The transformer's core is built from 24 interleaved layers, pressed to 60 mm. Each layer is one E-shaped packet, your part, closed by a straight packet of 200 × 40 mm across its open end. Successive layers are turned end for end. We need 24,000 a year.

Datum: centre of the E's yoke.

- Three coil formers at 0 and ±80 mm slide over the limbs. Their bores are 40.8 mm wide at the narrowest and they are 119 mm long.
- Clamping bolts in insulating sleeves of 9.6 mm pass through the yoke at 0 and ±80 mm, on its centre line.

Each coil has 344 turns and sees 231 V at 50 Hz, and the supply can be 10% high. Keep the whole core's loss below 35 W. The core is varnished and baked together with the coils.

Limbs 40 mm wide leave 0.8 mm in the formers. With about 58.8 mm of steel in the stack, the flux density is 231 / (4.44 × 50 × 344 × 0.00235 m²) = 1.29 T, and 1.41 T on a high supply. That is still below saturation.

The yoke is 200 × 40 mm, as wide as the limbs, and matches the straight packet when the layers are turned. The limbs are 120 mm long, 1 mm more than the formers. That leaves two windows of 40 × 120 mm.

Each packet is seven stamped plates of 0.35 mm M270-35A, which take 2.5 mm of the stack. Thin plates hold down eddy currents: at about 2 W/kg the 13.5 kg core loses some 27 W, and about 32 W on a high supply. This is a stock outline, so no die has to be paid for.

The 10 mm holes give the sleeves 0.4 mm of play.

The model, in build123d:

```python
"""Core E packet."""

from build123d import *

LIMB = 40
WINDOW_H = 120
STACK = 60
PACKETS = 24
CORE_L = 5 * LIMB
PACKET = STACK / PACKETS
LIMB_X = (2 * LIMB, 0, -2 * LIMB)
CORE_HOLE = 10
YOKE_Z = (WINDOW_H + LIMB) / 2  # from the middle of the core


def make_core_i_packet():
    with BuildPart() as part:
        Box(CORE_L, LIMB, PACKET)
        with Locations([(x, 0) for x in LIMB_X]):
            Hole(CORE_HOLE / 2)
    return part.part


with BuildPart() as part:
    add(make_core_i_packet())
    with Locations([(x, YOKE_Z) for x in LIMB_X]):
        Box(LIMB, WINDOW_H, PACKET)

result = part.part
```
